Design the right end plate of a welding positioner's tilting cradle. It carries the pivot hub and the tilt gearbox.

From the tilt axis, y to the rear and z up, in mm:

- hub spigot, 48 diameter, at (0, 0)
- clamping boss spigot, 16 diameter, at (60, 0)
- gearbox centre 97.5 from the axis, 30° below horizontal-rear; spigot 60, four M6 on a 75 circle at 45°
- cradle top plate: underside at z = 30, ending at y = 72 at the rear
- front apron: inner face at y = −77, bend radius 5, lower edge at z = −45
- a stiffening bar meets the inner face at y = 82 to 92, z = 25 to 55.

The gearbox's pinion puts 3.35 kN on a fixed gear, 23 mm outboard of this plate's middle. Gear centres must hold after welding. 600 a year.

Everything joins in one plane, so a flat plate does the job: 10 mm S235, laser-cut and welded in.

The pinion's overhang bends the plate with 3.35 kN × 23 mm = 77 N m. Between hub and gearbox the plate is about 88 mm wide, so 10 mm thickness gives roughly 50 MPa.

The body fills the cradle's section, with a 5.5 mm front corner that clears the bend. A round lobe of 46 mm radius surrounds the gearbox and leaves 5 mm outside its screw holes. Straight tangents lead from the lobe to the lower edge and up to an ear. The ear reaches y = 98 and z = 55 to back the stiffening bar, and passes the top plate's edge by 0.5 mm.

Hub and boss holes have 0.3 mm of play for welding. The gearbox's 60 mm seat is bored afterwards, together with the hubs, because welding would otherwise shift the 97.5 mm centres. The program shows the seat finished: the laser cuts it at 56 mm, which leaves 2 mm a side to bore, and the four screw holes are drilled in the same setting.

The part in build123d (millimetres):

```python
"""Right cheek. From the tilt axis, x and y here are the brief's y and z; z runs outboard from the inner face."""

import math
from build123d import *

CLEAR = {3: 3.4, 4: 4.5, 6: 6.6, 8: 9, 10: 11}  # clearance holes by thread
EDGE = 0.5  # gap between the ear and the top plate's edge
PLATE, PLATE_R = 5, 5  # frame and cradle plate, and its inside bend radius
LOCK_R = 60
CRADLE_Y = 82
CRADLE_TOP = 35
CRADLE_BOTTOM = -45
CHEEK_T = 10
CRADLE_UNDER = CRADLE_TOP - PLATE
BRIDGE_TOP = 55
EAR_Y = 98
HUB_SPIGOT = 48
BOSS_SPIGOT = 16
MODULE = 2.5
SECTOR_TEETH = 66
PINION_TEETH = 12
PINION_CENTRES, PINION_ANGLE = MODULE * (SECTOR_TEETH + PINION_TEETH) / 2, -30
TILT_SPIGOT = 60
TILT_PCD = 75
TILT_LOBE = 46


def polar(r, angle):
    return r * math.cos(math.radians(angle)), r * math.sin(math.radians(angle))


def ring_of(pcd, count, start):
    return [polar(pcd / 2, start + 360 * k / count) for k in range(count)]


PINION_AT = polar(PINION_CENTRES, PINION_ANGLE)
TILT_SCREWS = [(PINION_AT[0] + y, PINION_AT[1] + z) for y, z in ring_of(TILT_PCD, 4, 45)]


def lobe_tangent(to, side):
    """Where a line from this point touches the right cheek's lobe."""
    away = Vector(to) - Vector(PINION_AT)
    return Vector(PINION_AT) + Vector(polar(TILT_LOBE, math.degrees(math.atan2(away.Y, away.X) + side * math.acos(TILT_LOBE / away.length))))


def cheek_outline(right):
    with BuildSketch() as outline:
        with Locations((0, CRADLE_BOTTOM)):
            Rectangle(2 * (CRADLE_Y - PLATE), CRADLE_UNDER - CRADLE_BOTTOM, align=(Align.CENTER, Align.MIN))
        fillet(outline.vertices().group_by(Axis.Y)[-1], PLATE_R + 0.5)
        if right:  # a lobe carries the tilt gearbox, and an ear the stiffening bar
            heel, ear, edge = (0, CRADLE_BOTTOM), (EAR_Y, BRIDGE_TOP), CRADLE_Y - PLATE - PLATE_R + EDGE
            Polygon(heel, lobe_tangent(heel, 1), lobe_tangent(ear, -1), ear, (edge, BRIDGE_TOP), (edge, CRADLE_UNDER), (0, CRADLE_UNDER), align=None)
            with Locations(PINION_AT):
                Circle(TILT_LOBE)
            with Locations((LOCK_R, 0)):
                Circle(BOSS_SPIGOT / 2 + 0.15, mode=Mode.SUBTRACT)
        Circle(HUB_SPIGOT / 2 + 0.15, mode=Mode.SUBTRACT)
    return outline.sketch


outline = cheek_outline(True)
with BuildPart() as cheek:
    extrude(outline, amount=CHEEK_T)
    with Locations(PINION_AT):
        Hole(TILT_SPIGOT / 2)
    with Locations(*TILT_SCREWS):
        Hole(CLEAR[6] / 2)

result = cheek.part
```
